The suction fan of a window cleaning robot needs a housing that carries its motor, collects the damp air and leads it out through the robot's cover. From the impeller's axis and the flat inlet plate that closes the housing below (Z = 0), the 70 mm impeller reaches up to Z = 8.3 and turns anticlockwise seen from above, at up to 32,000 rpm; the motor's face lies at Z = 14, with a 12 mm pilot, and with four M3 holes and four 4.5 mm air holes between them on a 25 mm circle, and the cover's exhaust slots fill 13.5 x 17.6 mm round X 42.7, Y 19.5 at Z = 21. Three 2.9 mm screws go through the plate into the deck, at X -49.3, Y 0 and at X 49.3, Y ±35.3, and two 2 mm pegs stand 1.8 mm high on the plate, at X -44, Y 0 and at X 44.5, Y -31.9. The motor needs dry cooling air, room ends at 59 mm in X and 46 mm in Y (41 mm round X 49, where two screw heads stand), pressures reach 9 kPa, and 30,000 are needed a year.

The housing is a PC-ABS volute, open below so that it comes off one core without slides. The gap round the impeller is narrowest just past the outlet, at 1.5 mm, and grows in the direction of rotation, from 2 mm to 4.5, 7.5 and 16 mm at the quarter points, so the air is gathered without being squeezed.

It then turns up into a chimney under the slots, 16 x 19 mm at its foot. The chimney stops at Z = 19, which leaves 2 mm below the cover for a soft seal that keeps the damp air out of the robot.

The roof runs 1 mm above the impeller. In the middle it rises to a 2 mm thick seat for the motor. Four 4.5 mm vents between the screw holes let the back of the impeller draw dry air through the motor. Walls are 2 mm with 1° of draft, and three lugs take the screws to the deck.

CAD program (CadQuery, mm):

```python
"""Fan housing. The inlet plate's face, Z = 0 in the brief, lies at Z = 21 here."""

from math import atan2, cos, degrees, hypot, radians, sin, sqrt
import cadquery as cq

WALL = 2
DRAFT = 1
INSIDE_R, RIB_R = WALL / 2, 0.6  # inside corners between walls, and at the tongue and under the motor's seat
OUTSIDE_R = INSIDE_R + WALL
CLEAR = 3.3
AXIS_Z = 19
VOLUTE_TOP, VOLUTE_LEFT, VOLUTE_BOTTOM, VOLUTE_RIGHT = 37, 39.5, 42.5, 51
VOLUTE_Z, VOLUTE_ROOF, FAN_SEAT_Z, FAN_PCD = AXIS_Z + WALL, 30.3, 35, 25
FAN_VENT_D = 4.5
CHIMNEY, CHIMNEY_TOP, TONGUE_Y = (35, VOLUTE_RIGHT, 10, 29), 40, 17
FAN_SCREWS = [(-49.3, 0), (49.3, 35.3), (49.3, -35.3)]
FAN_PEGS = [(-44, 0), (44.5, -31.9)]


def post(d, z0, z1):
    """A round post or core pin, d across at z0 and narrowing toward z1."""
    return cq.Workplane(origin=(0, 0, z0)).circle(d / 2).extrude(z1 - z0, taper=DRAFT)


def tab(a, b, w, z0, z1):
    """A flat lug with round ends from a to b."""
    dx, dy = a[0] - b[0], a[1] - b[1]
    return (
        cq.Workplane(origin=((a[0] + b[0]) / 2, (a[1] + b[1]) / 2, z0))
        .slot2D(hypot(dx, dy) + w, w, degrees(atan2(dy, dx)))
        .extrude(z1 - z0)
    )


def polar(r, angle):
    return r * cos(radians(angle)), r * sin(radians(angle))


def spiral(more):
    """The volute's spiral of quarter circles and its outlet past the tongue, grown by more."""
    top, left, bottom, right = (size + more for size in (VOLUTE_TOP, VOLUTE_LEFT, VOLUTE_BOTTOM, VOLUTE_RIGHT))
    side, end = CHIMNEY[0] - more, CHIMNEY[3] + more
    c = (top - left) / 2
    cx = c + bottom - left
    cy = right - cx - bottom

    # the spiral starts at the tongue, or where it meets the outlet's side
    r = top - c
    tongue_x = c + sqrt(r**2 - (TONGUE_Y - c) ** 2)
    has_tongue = tongue_x < side
    start = (tongue_x, TONGUE_Y) if has_tongue else (side, c + sqrt(r**2 - (side - c) ** 2))

    x1, y1 = polar(c + bottom, 225)
    x2, y2 = polar(right - cx, 315)
    path = (
        cq.Workplane()
        .moveTo(*start)
        .threePointArc((c, top), (-left, c))
        .threePointArc((cx + x1, c + y1), (cx, -bottom))
        .threePointArc((cx + x2, cy + y2), (right, cy))
        .lineTo(right, end)
        .lineTo(side, end)
    )
    if has_tongue:
        path = path.lineTo(side, TONGUE_Y)

    s = cq.Sketch().face(path.close().val())
    if has_tongue:
        s = s.vertices(">>Y[-2]").fillet(RIB_R).reset()
    return s.vertices(">Y").fillet(3 + more).reset()


def volute(more, z0, z1, blend):
    return (
        cq.Workplane(origin=(0, 0, z0))
        .placeSketch(spiral(more))
        .extrude(z1 - z0, taper=DRAFT)
        .faces(">Z")
        .edges()
        .fillet(blend)
    )


def chimney(more, z0, z1):
    x0, x1, y0, y1 = CHIMNEY
    outline = cq.Sketch().rect(x1 - x0 + 2 * more, y1 - y0 + 2 * more).vertices().fillet(3 + more).reset()
    return (
        cq.Workplane(origin=((x0 + x1) / 2, (y0 + y1) / 2, z0))
        .placeSketch(outline)
        .extrude(z1 - z0, taper=DRAFT)
    )


def make_fan_housing():
    """The back of the impeller draws dry air through the motor and the four vents in its seat, which cools it."""
    roof_top, seat_under = VOLUTE_ROOF + WALL, FAN_SEAT_Z - WALL

    housing = (
        volute(WALL, VOLUTE_Z, roof_top, OUTSIDE_R)
        .union(post(FAN_PCD + 11.5, VOLUTE_ROOF, FAN_SEAT_Z))
        .edges(cq.selectors.NearestToPointSelector((0, 0, roof_top)))
        .fillet(INSIDE_R)
        .union(chimney(WALL, VOLUTE_Z, CHIMNEY_TOP))
    )
    for x, y in FAN_SCREWS:
        housing = housing.union(tab((x, y), (0.6 * x, 0.6 * y), 7.6, VOLUTE_Z, VOLUTE_Z + WALL))

    housing = (
        housing.cut(volute(0, VOLUTE_Z, VOLUTE_ROOF, INSIDE_R))
        .cut(chimney(0, VOLUTE_Z, CHIMNEY_TOP))
        .cut(post(FAN_PCD + 7.5, VOLUTE_Z, seat_under))
        .edges(cq.selectors.NearestToPointSelector((0, 0, seat_under)))
        .fillet(RIB_R)
    )

    seat = cq.Workplane(origin=(0, 0, seat_under))
    lugs = cq.Workplane(origin=(0, 0, VOLUTE_Z))
    return (
        housing.cut(seat.circle(12.2 / 2).extrude(WALL))
        .cut(seat.pushPoints([polar(FAN_PCD / 2, a) for a in (0, 90, 180, 270)]).circle(CLEAR / 2).extrude(WALL))
        .cut(seat.pushPoints([polar(FAN_PCD / 2, a) for a in (45, 135, 225, 315)]).circle(FAN_VENT_D / 2).extrude(WALL))
        .cut(lugs.pushPoints(FAN_SCREWS).circle(CLEAR / 2).extrude(WALL))
        .cut(lugs.pushPoints(FAN_PEGS).circle(2.2 / 2).extrude(WALL))
    )


result = make_fan_housing()
```
